Between a driving hub and an oval cam that may stand 0.2 mm off each other's axis, this piece passes up to 0.8 N m at 2,000 rpm in grease, adding no more than 0.2 degrees of lost motion. From the hub flange's front face, the 3 mm thick flange, 25 mm across, has two slots 4 mm wide, open outward from 8.2 mm radius, around a 15 mm sleeve; the cam's rear face lies 3 mm forward, with slots 4 mm wide and 3 mm deep at right angles to the hub's, crossed from 3.5 mm by a bearing ring at 12.35 mm radius. The bearing's ball separator, between about 14 and 15.5 mm radius, ends 2 mm forward of the flange and must be kept from walking out; everything turns inside a 34 mm bore, and the yearly need is 3,000.

Two pairs of tongues at right angles let hub and cam shift while they turn together. Apart from small lead-ins, the shape is flat levels in one direction, so it is pressed and sintered. Only the tongues' flanks are ground, and the pores hold oil for the sliding faces.

The tongues are 3.985 mm wide. Their 0.015 mm of play acts at 11.8 mm radius, so both pairs together give 2 × 0.015 / 11.8 rad = 0.15 degrees. They end at 12 mm radius: shifted by 0.3 mm they reach 12.3 mm, just short of the bearing ring. At 0.8 N m each flank carries 0.8 / (2 × 0.01075) = 37 N, some 6 MPa.

The 15.6 mm bore gives the sleeve 0.3 mm a side. The body is 2.9 mm thick, for 0.1 mm of end play. A thinner rim, 30 mm across and 1.5 mm thick, lies 0.5 mm behind the separator and overlaps it by about 1 mm, so the separator can't leave its balls.

CAD program (FreeCAD, mm):

```python
"""Slider. Rear tongues along y for the hub, front tongues along x for the cam, with the grinding stock set below on each flank, 0 for the finished piece; the wide rim keeps the ball separator in."""

import math

import FreeCAD as App
import Part
from FreeCAD import Vector

FINE_EDGE = 0.2
LEAD_IN = 0.3
HUB_D = 15
SLOT_W = 4
FLOAT = 0.3
SLIDER_END_PLAY = 0.1
TONGUE_PLAY = 0.015  # ground flanks, the sliders graded to their slots; both pairs together are 0.15 degrees of lost motion, of the 0.2 allowed
FLOAT_BORE = HUB_D + 2 * FLOAT
SLIDER_RIM_D = 30
SLIDER_H, SLIDER_RIM_H = 3 - SLIDER_END_PLAY, 1.5
TONGUE_ID, TONGUE_OD, TONGUE_H = 19, 24, 2.8


def section(points):
    """Half section for a revolve about z, from (radius, height) corners."""
    corners = [Vector(r, 0, z) for r, z in points]
    return Part.Face(Part.makePolygon(corners + corners[:1]))


def tongues(turn, stock=0.0):
    """Plan of two opposite tongues of the slider."""
    r_in, r_out = TONGUE_ID / 2, TONGUE_OD / 2
    y = (SLOT_W - TONGUE_PLAY) / 2 + stock
    x_in, x_out = math.sqrt(r_in**2 - y**2), math.sqrt(r_out**2 - y**2)
    a, b, c, d = Vector(x_in, -y, 0), Vector(x_out, -y, 0), Vector(x_out, y, 0), Vector(x_in, y, 0)
    face = Part.Face(Part.Wire([
        Part.LineSegment(a, b).toShape(),
        Part.Arc(b, Vector(r_out, 0, 0), c).toShape(),
        Part.LineSegment(c, d).toShape(),
        Part.Arc(d, Vector(r_in, 0, 0), a).toShape(),
    ]))
    return Part.makeCompound([face.rotated(Vector(), Vector(0, 0, 1), turn + t) for t in (0, 180)])


stock = 0.0

bore = FLOAT_BORE / 2
# The lead-in ends in a flat, so that its punch has no feather edge
part = section([
    (bore + FINE_EDGE + LEAD_IN, 0),
    (SLIDER_RIM_D / 2, 0),
    (SLIDER_RIM_D / 2, SLIDER_RIM_H),
    (TONGUE_OD / 2, SLIDER_RIM_H),
    (TONGUE_OD / 2, SLIDER_H),
    (bore, SLIDER_H),
    (bore, LEAD_IN),
    (bore + FINE_EDGE, LEAD_IN),
]).revolve(Vector(), Vector(0, 0, 1), 360)
for z, turn in ((-TONGUE_H, 90), (SLIDER_H, 0)):
    plan = tongues(turn, stock).translated(Vector(0, 0, z))
    for face in plan.Faces:
        part = part.fuse(face.extrude(Vector(0, 0, TONGUE_H)))

# Flank edges at the ends of the rear tongues
edges = [e for e in part.Edges if isinstance(e.Curve, Part.Line) and abs(e.CenterOfMass.z + TONGUE_H) < 1e-4]
part = part.makeChamfer(LEAD_IN + stock, edges)

result = part
Part.show(result)
```
